We need a lid over the resolver at the back of a robot motor, 10,000 a year. Fitters also reach the shaft through it.

- It lies on a flat seat of 148 mm diameter round a well of 112 mm, held by four M4 screws on a 134 mm circle. The seat is the floor of a recess 7 mm deep in the motor's back.
- The shaft's end, a 12 mm hexagon, stands on the axis and reaches 6 mm past the seat. A socket must get to it without taking the lid off.
- That opening is closed by a bought M25 x 1.5 plug with a 7 mm thread, a 32 mm head and its own O-ring.
- The lid itself may rise up to 10 mm from the seat.
- The motor is hosed down, IP65, and the joint at the seat must stay tight when reopened.

A thin, round lid with a groove and a boss can come almost finished from a die, so it is cast in A380 and only the plug's thread is machined.

The lid is 146 mm across, 1 mm clear of the recess all round, and its wall is 3 mm. A crown rises to 7 mm, 1 mm past the shaft's end, and gives the plug its full thread length in a 31 mm boss. With the plug out, the socket goes straight onto the hexagon.

The seal is a 117 x 2 mm O-ring in a cast groove 1.5 mm deep, which squeezes the cord by a quarter. It lies inside the screw circle, so the four screws need no seals. A lip 3 mm deep enters the well with 0.6 mm of play a side and leads the lid to its place; the screws centre it, with 0.25 mm a side in their 4.5 mm holes. The die parts at the sealing face, and a small flat on the rim takes the gate.

CAD program (FreeCAD, mm):

```python
"""Rear cover."""

import math
import FreeCAD as App
import Part
from FreeCAD import Vector

BODY_L = 308
CLEAR = {4: 4.5, 6: 6.6, 8: 9}
STOCK = 0.6  # left on the diameter of the plug's bore, for machining
DRAFT, CORE_DRAFT, CAST_R, ROOT_R = 1.5, 3, 1.5, 0.8
WELL_D = 112
COVER_D = 146
COVER_T = 3
COVER_AT = 301
COVER_PCD = 134
COVER_CROWN_D, COVER_LIP, COVER_FLAT, COVER_RING = 102, 3, 2, 117  # O-ring 117 x 2
CAP_THREAD, CAP_PITCH, CAP_BOSS_D = 25, 1.5, 31  # a blanking plug over the shaft's hexagon
CORD, FACE_GROOVE_W, FACE_GROOVE_DEPTH = 2, 2.8, 1.5


def polar(radius, angle):
    return radius * math.cos(math.radians(angle)), radius * math.sin(math.radians(angle))


def lean(depth, angle):
    """How far a drafted or conical face moves over a depth."""
    return depth * math.tan(math.radians(angle))


COVER_HOLES = [polar(COVER_PCD / 2, 45 + 90 * k) for k in range(4)]


def half_section(corners):
    """A section to revolve about z. Corners are (radius, z) or (radius, z, fillet)."""
    points = [Vector(corner[0], 0, corner[1]) for corner in corners]
    turns = []
    for i, corner in enumerate(corners):
        point = points[i]
        if len(corner) == 2:
            turns.append([point])
            continue
        rounding = corner[2]
        before = (points[i - 1] - point).normalize()
        after = (points[(i + 1) % len(points)] - point).normalize()
        half = before.getAngle(after) / 2
        first = point + before * (rounding / math.tan(half))
        last = point + after * (rounding / math.tan(half))
        middle = point + (before + after).normalize() * (rounding / math.sin(half) - rounding)
        turns.append([first, middle, last])
    edges = []
    for i, turn in enumerate(turns):
        edges.append(Part.LineSegment(turns[i - 1][-1], turn[0]).toShape())
        if len(turn) == 3:
            edges.append(Part.Arc(*turn).toShape())
    return Part.Face(Part.Wire(edges))


def rear_cover_casting():
    """The lid over the resolver as it leaves the die; z = 0 is its sealing face."""
    rim, lip, crown, top = COVER_D / 2, WELL_D / 2 - 0.6, COVER_CROWN_D / 2, BODY_L - COVER_AT
    groove, side, boss, cored = (COVER_RING + CORD) / 2, FACE_GROOVE_W / 2, CAP_BOSS_D / 2, (CAP_THREAD - CAP_PITCH - STOCK) / 2
    cover = half_section([
        (cored, top), (crown + COVER_T - 1, top, 2), (crown + COVER_T, COVER_T, 1), (rim - 0.2, COVER_T, 1), (rim, 0),
        (groove + side + 0.1, 0), (groove + side - 0.1, FACE_GROOVE_DEPTH), (groove - side + 0.1, FACE_GROOVE_DEPTH), (groove - side - 0.1, 0),
        (lip, 0, 0.5), (lip - 0.5, -COVER_LIP, 0.8), (crown + 1.5, -COVER_LIP, 0.8), (crown - 1, top - COVER_T, CAST_R),
        (boss + lean(top - COVER_T, CORE_DRAFT), top - COVER_T, ROOT_R), (boss, 0), (cored - lean(top, CORE_DRAFT), 0),
    ]).revolve(Vector(0, 0, 0), Vector(0, 0, 1), 360)
    # A flat on the rim takes the gate
    flat = App.Placement(Vector(0, COVER_FLAT - rim, 0),
                         App.Rotation(Vector(0, 0, 1), Vector(0, 1, -lean(1, DRAFT))))
    waste = Part.makeBox(2 * rim, 2 * rim, 10, Vector(-rim, -rim, -10)).transformed(flat.toMatrix())
    holes = [Part.makeCone(CLEAR[4] / 2, CLEAR[4] / 2 + lean(COVER_T, CORE_DRAFT), COVER_T, Vector(x, y, 0))
             for x, y in COVER_HOLES]
    return cover.cut(waste).cut(holes)


bore = Part.makeCylinder(CAP_THREAD / 2, 20, Vector(0, 0, -5))
result = rear_cover_casting().cut(bore)
Part.show(result)
```
